Please design the coil former for a 96 V solenoid, 600 a year. It must insulate at up to 150 °C. Datum: its front face, against the yoke.

It slides over two steel hubs of 58 mm, inside an 88 mm bore. At the rear a flange stands at 85 mm, and a seal needs 4 mm before it. The winding is 3,700 turns in 24 layers, 76.1 mm long and 11.8 mm deep.

Both wire ends go to press-in terminals, 3.2 × 1.6 mm and 4.2 mm deep, 5 mm apart. A connector of 10 × 4.4 mm with one 1.2 mm cut corner plugs on radially, centred 2.35 mm in front of the datum. For this the yoke has a notch 14 mm wide and 7.5 mm deep, with 3 mm radii in the corners of its closed end and its floor 31.7 mm from the axis. The notch must also stop the coil from turning.

Thin insulating walls, a keyed socket and 150 °C point to a moulding in PPS with 40 % glass. It is 81 mm long, which leaves the seal its 4 mm, and 87.5 mm across.

The winding room is 76.6 mm long at the root and starts at 62 mm diameter. The cheeks thin from 2.2 mm at the root to 1.6 mm at the rim, so the mould halves release. Slides form the bore and meet in its middle, where it is 58.4 mm; draft opens it to 59.2 mm at the ends.

The socket is 13.5 mm wide and stands 6 mm forward, so it has 0.25 mm each side along the notch's straight flanks and clocks the coil. Sharp front corners would come within 0.01 mm of the notch's 3 mm radii, so ordinary tolerances could make them bind and hold the cheek off the yoke. The socket's two upright front edges therefore have a 1 mm chamfer, which leaves 0.3 mm there. Its keyed cavity has 0.3 mm of play on the connector. Two pockets in its floor take the terminals, and each wire end has its own 1.6 mm slot in the cheek. A small flat on the rims takes the gate's scar.

The part in FreeCAD (millimetres):

```python
"""Bobbin."""

import math
import FreeCAD as App
import Part
from FreeCAD import Vector

BODY_L = 145
COVER_L = 20
FLANGE_T = 12  # of the core
YOKE_BODY_L = 28  # the armature stays in it over the whole stroke, so the hub doesn't choke the flux
PAD_T = 5
PAD_SQUEEZE = 1
BOBBIN_L = BODY_L - COVER_L - YOKE_BODY_L - FLANGE_T - PAD_T + PAD_SQUEEZE
BOBBIN_D = 87.5
BOBBIN_BORE = 58.4  # in the middle
BOBBIN_MOUTH = 59.2  # at the ends, for draft
CHEEK_ROOT = 2.2
CHEEK_RIM = 1.6
CHEEK_R = 0.8
WINDING_BORE = 62
WINDING_D = 86.2
WIRE_SLOT_W = 1.6  # each end of the wire has its own slot in the front cheek
CHEEK_ROOTS = ((CHEEK_ROOT, WINDING_BORE), (BOBBIN_L - CHEEK_ROOT, WINDING_BORE))
SOCKET_W = 13.5
SOCKET_L = 6
SOCKET_LOW = 32
SOCKET_FLOOR = 37.5
SOCKET_TOP = 43
SOCKET_CORNER = 1.6  # a square of this size, cut cornerwise, chamfers each upright front edge by 1
SOCKET_PLAY = 0.3
COIL_PLUG_W = 10
COIL_PLUG_T = 4.4
COIL_PLUG_H = 13
COIL_PLUG_KEY = 1.2  # one cut corner
TERMINAL_AT = -(COIL_PLUG_T + SOCKET_PLAY) / 2
TERMINAL_PITCH = 5
TERMINAL_W = 3.2
TERMINAL_T = 1.6
TERMINAL_L = 4.2


def closed_wire(points):
    """A closed polygon through the points."""
    return Part.makePolygon(points + points[:1])


def half_section(*corners):
    """Half the section of a round piece, from corners given as (x, diameter)."""
    return Part.Face(closed_wire([Vector(x, d / 2, 0) for x, d in corners]))


def rims(piece, *places):
    """The circular edges of a round piece at places given as (x, diameter)."""
    return [edge for edge in piece.Edges if isinstance(edge.Curve, Part.Circle)
            and any(math.dist((edge.Curve.Center.x, 2 * edge.Curve.Radius), place) < 0.001 for place in places)]


def socket_outline(x, inset=0):
    """The socket seen from the front, drawn in by inset on every side."""
    y = SOCKET_W / 2 - inset
    low, top = SOCKET_LOW + inset, SOCKET_TOP - inset
    return closed_wire([Vector(x, -y, low), Vector(x, y, low), Vector(x, y, top), Vector(x, -y, top)])


def keyed_outline(z, play=0, spread=0):
    """The coil plug seen from above, with its cut corner, moved out by spread on every side."""
    x = (COIL_PLUG_T + play) / 2 + spread
    y = (COIL_PLUG_W + play) / 2 + spread
    key = COIL_PLUG_KEY + (2 - math.sqrt(2)) * spread
    return closed_wire([Vector(TERMINAL_AT + px, py, z) for px, py in
                        ((-x + key, -y), (x, -y), (x, y), (-x, y), (-x, -y + key))])


def slot_outline(y, z, spread=0):
    """A wire slot seen from above, moved out by spread on every side."""
    dx = -TERMINAL_AT + spread
    dy = WIRE_SLOT_W / 2 + spread
    return closed_wire([Vector(-dx, y - dy, z), Vector(dx, y - dy, z),
                        Vector(dx, y + dy, z), Vector(-dx, y + dy, z)])


pocket_floor = SOCKET_FLOOR - TERMINAL_L
socket_draft = SOCKET_L * math.tan(math.radians(1.5))
pocket_draft = COIL_PLUG_H * math.tan(math.radians(1))

bobbin = half_section((0, BOBBIN_MOUTH), (0, BOBBIN_D), (CHEEK_RIM, BOBBIN_D), (CHEEK_ROOT, WINDING_BORE),
                      (BOBBIN_L - CHEEK_ROOT, WINDING_BORE), (BOBBIN_L - CHEEK_RIM, BOBBIN_D),
                      (BOBBIN_L, BOBBIN_D), (BOBBIN_L, BOBBIN_MOUTH), (BOBBIN_L / 2, BOBBIN_BORE)
                      ).revolve(Vector(0, 0, 0), Vector(1, 0, 0), 360)
bobbin = bobbin.makeFillet(CHEEK_R, rims(bobbin, *CHEEK_ROOTS))

socket = Part.makeLoft([socket_outline(0), socket_outline(-SOCKET_L, socket_draft)], True, True)
for y in (-SOCKET_W / 2, SOCKET_W / 2):  # the socket's front corners clear the radii of the yoke's notch
    corner = Part.makeBox(SOCKET_CORNER, SOCKET_CORNER, SOCKET_TOP,
                          Vector(-SOCKET_CORNER / 2, -SOCKET_CORNER / 2, 0))
    corner.rotate(Vector(0, 0, 0), Vector(0, 0, 1), 45)
    corner.translate(Vector(-SOCKET_L, y, 0))
    socket = socket.cut(corner)
bobbin = bobbin.fuse(socket).removeSplitter()

plug_room = Part.makeLoft([keyed_outline(SOCKET_FLOOR, SOCKET_PLAY),
                           keyed_outline(SOCKET_FLOOR + COIL_PLUG_H, SOCKET_PLAY, pocket_draft)], True, True)
bobbin = bobbin.cut(plug_room)
for y in (-TERMINAL_PITCH / 2, TERMINAL_PITCH / 2):
    terminal = Part.makeBox(TERMINAL_T, TERMINAL_W, TERMINAL_L,
                            Vector(TERMINAL_AT - TERMINAL_T / 2, y - TERMINAL_W / 2, pocket_floor))
    bobbin = bobbin.cut(terminal)
for y in (-TERMINAL_PITCH / 2, TERMINAL_PITCH / 2):
    wire_slot = Part.makeLoft([slot_outline(y, pocket_floor),
                               slot_outline(y, pocket_floor + COIL_PLUG_H, pocket_draft)], True, True)
    bobbin = bobbin.cut(wire_slot)

# a flat for the gate's scar
bobbin = bobbin.cut(Part.makeBox(BOBBIN_L, BOBBIN_D, BOBBIN_D,
                                 Vector(0, -WINDING_D / 2 - BOBBIN_D, -BOBBIN_D / 2)))

result = bobbin.removeSplitter()
Part.show(result)
```
